A drawbar has to rise and fall by about 2.3° on its hitch as the floor changes, and this part is the horizontal hinge between the two. The hitch side is a 45 mm bar with a flanged, self-lubricating bush of 16 mm bore in each side, 47 mm over the flanges. The drawbar's two cheeks, each 8 mm thick with a reamed 16 mm hole, stand outside it and measure 64 mm over their outer faces. The cheeks must not be squeezed against the bushes. The pull is 850 N at most. Dealers should be able to take the joint apart with hand tools; 150 are needed each year.

A bolt and nut would draw the cheeks on to the bush flanges, so I use a plain pin with a clip outside each cheek. The clips leave 0.4 mm at each end, and nothing is clamped.

The bushes set the diameter. The pin is ground to 15.95 mm, which gives it 0.05 mm of play and the smooth surface that a dry bush needs. Strength isn't in question: each cheek passes on 425 N about 13.5 mm from the middle of its bush, which bends the pin to roughly 14 MPa.

The grooves are 12 mm in diameter and 1.35 mm wide, for standard E-clips that a dealer can pull off sideways. Beyond each groove 2.7 mm of pin remains as a shoulder, for a total length of 72.8 mm. The ends have 0.5 mm chamfers to lead the pin through the bushes. It is C45 bar, faced and grooved on the lathe, ground and oiled.

CAD program (build123d, mm):

```python
"""Float pin."""

from build123d import *

PLAY = 0.05  # comes off a shaft that runs in a reamed hole or a bush
LEAD = 0.5
END_PLAY = 0.4  # between a clip and what it holds
CLIPS = {6: (4, 9, 0.7), 12: (9, 18.5, 1.1), 16: (12, 23, 1.3), 20: (19, 24, 1.2), 25: (23.9, 30, 1.2), 45: (42.5, 52, 1.75)}  # by shaft: groove, outside, thickness
FLANGED_20, FLANGED_16 = (20, 23, 10, 30, 1.5), (16, 18, 16, 24, 1)  # ISO 3547 flanged bushes: bore, outside, length under the flange, flange, its thickness
B6204 = (20, 47, 14)
PLATE_T = 8
CROSS_Y = 32
ROCKER_D = FLANGED_20[0]
HITCH_PIN_D = 20
KNUCKLE = 45
EAR_GAP, YOKE_GAP = (KNUCKLE + 2 * bush[4] + 1 for bush in (FLANGED_20, FLANGED_16))
CLEVIS_H = EAR_GAP + 2 * PLATE_T
YOKE_X = YOKE_GAP / 2 + PLATE_T
LATCH_T = 5
LATCH_X = YOKE_X + 0.5
FORK_T = 4
HEAD_X = 250
SHAFT_D = 25
PIN_D = 16
EYE_W = 19
CLEVIS_GAP = EYE_W + 1
PIN_GRIP = CLEVIS_GAP + 2 * PLATE_T
ROLLER_W = 88
SHIM_T = 2
ROLLER_PLAY = 1
ROLLER_GAP = ROLLER_W + 2 * SHIM_T + ROLLER_PLAY
NOSE_ROLLER_W = 40
NOSE_PIN_D = 12
SKID_GAP = NOSE_ROLLER_W + 1
STEM = 40
FOOT_T = 6
EAR_X = 26.5
EAR_W = 10
TILLER_PIN_D = 20
FINGER_PIN_D = 6
CAM_PIN_D = 12
PINS = {  # ground pins with a clip at each end: diameter, grip
    "Rocker shaft": (ROCKER_D, 2 * (CROSS_Y + FLANGED_20[2])), "Hitch pin": (HITCH_PIN_D, CLEVIS_H), "Float pin": (PIN_D, 2 * YOKE_X), "Latch pin": (PIN_D, 2 * (LATCH_X + LATCH_T)),
    "Torsion shaft": (SHAFT_D, 2 * HEAD_X), "Link pin": (PIN_D, PIN_GRIP), "Nose pin": (NOSE_PIN_D, SKID_GAP + 2 * FORK_T),
    "Roller axle": (B6204[0], ROLLER_GAP + 2 * PLATE_T), "Tiller pin": (TILLER_PIN_D, 2 * (EAR_X + EAR_W)), "Cam pin": (CAM_PIN_D, STEM + 2 * FOOT_T),
    "Lever pin": (FINGER_PIN_D, STEM)}
PIN_END = 4  # of pin beyond the inner face of its clip
CUT = Mode.SUBTRACT


def groove_width(d):
    return CLIPS[d][2] + (0.05 if d < 20 else 0.1)  # DIN 6799 on the small pins, DIN 471 on the large


name = "Float pin"

d, grip = PINS[name]
with BuildPart() as part:
    Cylinder((d - PLAY) / 2, grip + 2 * (END_PLAY + PIN_END))
    chamfer(part.edges().filter_by(GeomType.CIRCLE), LEAD)
    with BuildSketch(*[Plane.XY.offset(s * (grip / 2 + END_PLAY + CLIPS[d][2] / 2)) for s in (-1, 1)]):
        Circle(d / 2)
        Circle(CLIPS[d][0] / 2, mode=CUT)
    extrude(amount=groove_width(d) / 2, both=True, mode=CUT)

result = part.part
```
